- Middle storey of a servo's case, damp, 0–50 °C; 50,000 a year. Datum: centre of the servo's underside, y lengthwise, z up.
- Outside: cut-out 30.4×12.4. Cover joins at z 1.8, top case (inside 28.3×10.3) at z 18, centred before pins enter it, 1.55 from closed.
- Motor, y −7.55: Ø12, flats 10, z 1.9–16.9; boss Ø4; pinion to z 18.8.
- Pins held: Ø1.2, y −1.9, from z 17.2; Ø0.8, y −7.7, from z 19.25. Gears rest at z 18.5 and 20.2; radius 1.4–4.8 turns round the first above z 17.95, 3.1–4.8 round the second above z 19.6.
- Output, y 4.5: journal Ø2.9, z 22.25–24.25, 60 N; lug 2.2 wide, radius 2.65–4.95, down to z 22.65, stopped at ±95° under 0.34 N m.
- Potentiometer Ø9×4 under z 16.9; shaft Ø1.6; peg Ø1.2, y 8.1.
- Board 10×15, y 6.4, top z 3.2.
- Lead: three Ø1.2 cores, z 1.8, +y end.
- Screws Ø1.2: (±4.2, ±13.2).

As much as possible of what sets the gear centres belongs in one piece, so motor seat, both pins and the output's lower bearing share this moulding. Glass-filled PBT keeps its size in damp air. The tool opens along z, with 0.5° of draft.

A 1.1 mm deck, thinned to 0.85 mm by a well under the long pin's gears, separates motor from gears. The short pin stands over the motor pinion, so a Ø5.8 hood bridges it with 0.15 mm of air. Room of radius 4.95 round the long pin cuts the hood open, so that this pin's gears drop straight on. Pin holes are 0.01 mm under size, for a press fit.

The output runs in a pedestal: a Ø4.8 ring with a 2.94 mm bore, open toward the long pin's gears. Two walls beside it catch the lug.

Lips 2 mm high, with 0.02 mm of play a side, centre the top case before its pin seats arrive. Below the deck, two cross walls frame the potentiometer, and corner columns and ribs end at z 3.2, where the board lies. The end wall takes half the lead's notch.

CAD program (CadQuery, mm):

```python
"""Middle case."""

import math
import cadquery as cq

LENGTH = 30
WIDTH = 12
CORNER, EDGE = 1.0, 0.3
DRAFT = 0.5
WALL = 0.85
ROOF = 0.9
COVER_SEAM, TOP_SEAM = 1.8, 18
ROOM_LENGTH, ROOM_WIDTH, ROOM_CORNER, ROOT = LENGTH - 2 * WALL, WIDTH - 2 * WALL, 0.4, 0.25
FIT, LIP_FIT = 0.05, 0.02  # play a side round the motor, and at the lips that set the top case over the gears
OUTPUT_Y, OUTPUT_CENTRES = 4.5, 6.4
GEAR_CENTRES, MOTOR_CENTRES = 5.8, 5.65
MIDDLE_Y = OUTPUT_Y - OUTPUT_CENTRES
SHORT_PIN_Y, MOTOR_Y = MIDDLE_Y - GEAR_CENTRES, MIDDLE_Y - MOTOR_CENTRES
STOP_ANGLE = 95
SWEEP_R = 4.95  # cut free round the long pin, so that gears 1 and 3 drop straight on; only the short pin's boss stands 0.1 into it
LONG_PIN_D = 1.2
SHORT_PIN_D = 0.8
PIN_GRIP = 0.01
LEAD_IN = 0.2
SEAT_FLOOR = 0.3
END_PLAY, TOP_PLAY, FLOAT_MARGIN = 0.05, 0.1, 0.1
DECK_T, DECK_WELL, DECK_BOSS_D, DECK_BOSS_Z = 1.1, 0.25, 2.5, 18.5
DECK_Z, WELL_Z = TOP_SEAM - DECK_T, TOP_SEAM - DECK_WELL
HOOD_D, HOOD_CEILING, HOOD_Z, HOOD_BOSS_D, HOOD_BOSS_Z = 5.8, 18.95, 20.05, 1.9, 20.2
LONG_PIN_Z, SHORT_PIN_Z = DECK_Z + SEAT_FLOOR, HOOD_CEILING + SEAT_FLOOR
GEAR_2_FACE = 1.45
GEAR_2_WEB = 0.8
GEAR_3_FACE = 2.65
GEAR_2_Z = HOOD_BOSS_Z + END_PLAY + GEAR_2_WEB - GEAR_2_FACE
GEAR_3_Z = GEAR_2_Z + GEAR_2_FACE + TOP_PLAY + 2 * END_PLAY + FLOAT_MARGIN
OUTPUT_Z = GEAR_3_Z + GEAR_3_FACE + TOP_PLAY + END_PLAY + FLOAT_MARGIN
SEAT_PLAY = 0.02
HUB_D, HUB_DROP, HUB_PLAY = 2.9, 2.0, 0.04  # the lower journal
STOP_LUG_W = 2.2
STOP_LUG_DROP = 1.6
PEDESTAL_W, PEDESTAL_FRONT, PEDESTAL_BACK, PEDESTAL_CLEAR = 10, 3.6, 2.6, 0.25
SEAT_RING_D, SEAT_MOUTH, SEAT_Z = 4.8, 2.0, OUTPUT_Z - END_PLAY
STOP_Z, PEDESTAL_Z = OUTPUT_Z - PEDESTAL_CLEAR, OUTPUT_Z - STOP_LUG_DROP - PEDESTAL_CLEAR
CORING_W, CORING_L, CORING_X, CORING_Y = 1.7, 2.2, 3.2, 0.6
MOTOR_D = 12
MOTOR_FLATS = 10
MOTOR_BOSS_D = 4
MOTOR_PLAY = 0.12
POT_D = 9
POT_PLAY = 0.15
POT_SHAFT_D = 1.6
POT_PEG_D = 1.2
POT_PEG_Y = 3.6
SCREW_INSET = 1.8
SCREW_HOLE = 1.4
SCREWS = [(sx * (WIDTH / 2 - SCREW_INSET), sy * (LENGTH / 2 - SCREW_INSET)) for sx in (-1, 1) for sy in (-1, 1)]
COLUMN_D = 3.4
LIP_T, LIP_H, LIP_Y, SIDE_LIP, END_LIP = 0.8, 2.0, 10.9, 1.5, 4
RIB_T, RIB_H, RIB_Y, CROSS_WALL = 0.9, 0.9, -0.55, 6
BOARD_T = 0.8
BOARD_Z = 2.4
CORE_D = 1.2
CORE_PITCH = 1.25
NOTCH_W = 2 * CORE_PITCH + CORE_D + 0.1


def level(z, y=0):
    return cq.Workplane("XY", origin=(0, y, z))


def rounded(width, length, corner):
    return cq.Sketch().rect(width, length).vertices().fillet(corner)


def cone(r0, r1, height, at=(0, 0, 0), way=1):
    return cq.Workplane(obj=cq.Solid.makeCone(r0, r1, height, cq.Vector(*at), cq.Vector(0, 0, way)))


def polar(r, degrees):
    """A point at that angle from +y, anticlockwise."""
    return (-r * math.sin(math.radians(degrees)), r * math.cos(math.radians(degrees)))


def mouth(d, depth=LEAD_IN, way=1):
    """The lead-in of a bore that runs up (way 1) or down (-1) from z = 0."""
    return cone(d / 2 + depth, d / 2 - depth, 2 * depth, way=way)


def lead_notch(reach=LENGTH / 2 + 1):
    """The way of the flat lead, half in the cover and half in the middle case."""
    return (
        cq.Workplane("XZ", origin=(0, reach, COVER_SEAM))
        .slot2D(NOTCH_W, CORE_D)
        .extrude(reach - ROOM_LENGTH / 2 + 2 * LIP_T)
    )


def middle_case_room():
    """The room for motor, potentiometer and board, as the core of the middle case forms it"""
    ledge = BOARD_Z + BOARD_T
    walls = (
        level(COVER_SEAM)
        .placeSketch(rounded(ROOM_WIDTH, ROOM_LENGTH, ROOM_CORNER))
        .extrude(DECK_Z - COVER_SEAM, taper=DRAFT)
        .faces(">Z").edges().fillet(ROOT)
    )
    lean = (DECK_Z - ledge) * math.tan(math.radians(DRAFT))
    room = walls
    # Corner columns with open channels for the screws, and two ribs; the board lies against their ends
    for x, y in SCREWS:
        room = room.cut(cone(COLUMN_D / 2 - lean, COLUMN_D / 2, DECK_Z - ledge, (x, y, ledge)))
    for x, y in SCREWS:
        angle = math.degrees(math.atan2(-math.copysign(1, y), -math.copysign(0.8, x)))
        width = SCREW_HOLE + 2 * lean
        channel = (
            level(ledge)
            .transformed(rotate=(0, 0, angle), offset=(x, y, 0))
            .center(COLUMN_D / 4, 0)
            .slot2D(COLUMN_D / 2 + width, width)
            .extrude(DECK_Z - ledge, taper=DRAFT)
        )
        room = room.union(channel)
    ribs = (
        level(DECK_Z)
        .pushPoints([(side * ROOM_WIDTH / 2, RIB_Y) for side in (-1, 1)])
        .rect(2 * RIB_H + 2 * lean, RIB_T)
        .extrude(ledge - DECK_Z, taper=DRAFT)
    )
    room = room.cut(ribs)
    # Two cross walls, between which the potentiometer sits; the thicker one also closes the motor's pocket
    for y0, y1 in ((MOTOR_Y + MOTOR_D / 2 + 2 * FIT, OUTPUT_Y - POT_D / 2 - POT_PLAY), (OUTPUT_Y + POT_D / 2 + POT_PLAY, OUTPUT_Y + POT_D / 2 + POT_PLAY + RIB_T)):
        room = room.cut(level(DECK_Z, (y0 + y1) / 2).rect(WIDTH, y1 - y0).extrude(-CROSS_WALL, taper=DRAFT))
    # Motor pocket
    room = room.union(cone(MOTOR_D / 2 + FIT + lean, MOTOR_D / 2 + FIT, DECK_Z - ledge, (0, MOTOR_Y, ledge)))
    room = room.intersect(walls)
    # The side walls are eased beside the motor's flats
    ease = (DECK_Z - COVER_SEAM) * math.tan(math.radians(DRAFT))
    room = room.union(
        level(COVER_SEAM, MOTOR_Y)
        .rect(MOTOR_FLATS + MOTOR_PLAY + 2 * ease, math.sqrt(MOTOR_D ** 2 - MOTOR_FLATS ** 2) + 2 * EDGE + 2 * ease)
        .extrude(DECK_Z - COVER_SEAM, taper=DRAFT)
    )
    # Seat of the motor's boss, and the inside of the hood
    seat_r = (MOTOR_BOSS_D + SEAT_PLAY) / 2
    room = (
        room.union(level(DECK_Z, MOTOR_Y).circle(seat_r).extrude(WELL_Z - DECK_Z))
        .union(mouth(MOTOR_BOSS_D, EDGE).translate((0, MOTOR_Y, DECK_Z)))
        .union(cone(seat_r, MOTOR_BOSS_D / 2 - 0.1, HOOD_CEILING - WELL_Z, (0, MOTOR_Y, WELL_Z)))
    )
    # Clear way for the potentiometer's shaft, and the coring of the pedestal to both sides of it
    shaft_way = (
        level(DECK_Z, OUTPUT_Y)
        .circle(POT_SHAFT_D / 2 + POT_PLAY)
        .extrude(OUTPUT_Z - HUB_DROP - PEDESTAL_CLEAR - DECK_Z)
    )
    coring = (
        level(DECK_Z)
        .pushPoints([(side * CORING_X, OUTPUT_Y + CORING_Y) for side in (-1, 1)])
        .rect(CORING_W, CORING_L)
        .extrude(PEDESTAL_Z - ROOF - DECK_Z, taper=DRAFT)
        .edges("not <Z").fillet(ROOM_CORNER)
    )
    return (
        room.union(shaft_way)
        .union(mouth(POT_SHAFT_D + 2 * POT_PLAY, EDGE).translate((0, OUTPUT_Y, DECK_Z)))
        .union(coring)
    )


def stop_face(side, r):
    """A point of the flank of the stop lug, r along it, when the output stands at a stop; from the output's axis."""
    along, across = polar(r, side * STOP_ANGLE), polar(STOP_LUG_W / 2, side * (STOP_ANGLE + 90))
    return (along[0] + across[0], along[1] + across[1])


def pedestal():
    """A block across the deck with a ring for the output's hub. The stop lug swings round the ring, between two walls"""
    way = [stop_face(1, WIDTH), stop_face(1, 1), stop_face(-1, 1), stop_face(-1, WIDTH), (WIDTH, WIDTH), (-WIDTH, WIDTH)]
    swing_profile = (
        cq.Sketch()
        .polygon(way + way[:1])
        .push([cq.Location((0, 0, 0), (0, 0, 1), -90)])
        .circle(SEAT_RING_D / 2, mode="s")
        .reset()
        .vertices(">>Y[-2]")
        .fillet(LEAD_IN)
        .reset()
    )
    swing = (
        level(PEDESTAL_Z)
        .placeSketch(swing_profile)
        .extrude(OUTPUT_Z - PEDESTAL_Z)
        .faces("<Z").edges().fillet(LEAD_IN * 0.75)
    )
    ring = (
        level(STOP_Z)
        .transformed(rotate=(0, 0, -90))
        .circle(SEAT_RING_D / 2)
        .extrude(SEAT_Z - STOP_Z)
    )
    block = (
        level(TOP_SEAM, (PEDESTAL_BACK - PEDESTAL_FRONT) / 2)
        .placeSketch(rounded(PEDESTAL_W, PEDESTAL_FRONT + PEDESTAL_BACK, ROOM_CORNER))
        .extrude(STOP_Z - TOP_SEAM, taper=DRAFT)
        .cut(swing)
        .union(ring, clean=False)
    )
    # The hub's bearing is open toward gear 3, whose teeth pass close by; the tooth force presses the hub into its closed side
    depth = HUB_DROP + PEDESTAL_CLEAR - END_PLAY
    return (
        block.cut(level(SEAT_Z, -SEAT_RING_D / 2).rect(SEAT_MOUTH, SEAT_RING_D).extrude(-depth))
        .cut(level(SEAT_Z).circle((HUB_D + HUB_PLAY) / 2).extrude(-depth))
        .cut(mouth(HUB_D, way=-1).translate((0, 0, SEAT_Z)))
    )


case = (
    level(COVER_SEAM)
    .placeSketch(rounded(WIDTH, LENGTH, CORNER))
    .extrude(TOP_SEAM - COVER_SEAM, taper=DRAFT)
)
# Lips that locate the top case before the pins reach their seats in it
lips = (
    level(TOP_SEAM)
    .rarray(ROOM_WIDTH - 2 * LIP_FIT - LIP_T, 2 * LIP_Y, 2, 2)
    .rect(LIP_T, SIDE_LIP)
    .rarray(1, ROOM_LENGTH - 2 * LIP_FIT - LIP_T, 1, 2)
    .rect(END_LIP, LIP_T)
    .extrude(LIP_H, taper=DRAFT)
    .faces(">Z").edges().chamfer(EDGE)
)
case = case.union(lips)
# Hood over the motor pinion, and the output's pedestal
case = case.union(level(TOP_SEAM, SHORT_PIN_Y).circle(HOOD_D / 2).extrude(HOOD_Z - TOP_SEAM))
case = case.union(pedestal().translate((0, OUTPUT_Y, 0)))
# Room for gears 1 and 3, which opens the hood toward gear 1 and sinks a well into the deck
sweep_top_r = SWEEP_R + (OUTPUT_Z - WELL_Z) * math.tan(math.radians(DRAFT))
case = case.cut(cone(SWEEP_R, sweep_top_r, OUTPUT_Z - WELL_Z, (0, MIDDLE_Y, WELL_Z)))
# Bosses that grip the pins and carry gears 1 and 2
case = case.union(level(WELL_Z, MIDDLE_Y).circle(DECK_BOSS_D / 2).extrude(DECK_BOSS_Z - WELL_Z))
case = case.union(level(HOOD_CEILING, SHORT_PIN_Y).circle(HOOD_BOSS_D / 2).extrude(HOOD_BOSS_Z - HOOD_CEILING))
for d, y, floor, top in ((LONG_PIN_D, MIDDLE_Y, LONG_PIN_Z, DECK_BOSS_Z), (SHORT_PIN_D, SHORT_PIN_Y, SHORT_PIN_Z, HOOD_BOSS_Z)):
    case = case.cut(level(floor, y).circle((d - PIN_GRIP) / 2).extrude(top - floor))
    case = case.cut(mouth(d - PIN_GRIP, LEAD_IN / 2, -1).translate((0, y, top)))
case = case.cut(middle_case_room())
case = case.cut(lead_notch())
# Holes for the potentiometer's peg and the screws
case = case.cut(level(DECK_Z, OUTPUT_Y + POT_PEG_Y).circle(POT_PEG_D / 2 + POT_PLAY).extrude(DECK_T))
case = case.cut(level(DECK_Z).pushPoints(SCREWS).circle(SCREW_HOLE / 2).extrude(DECK_T))

result = case
```
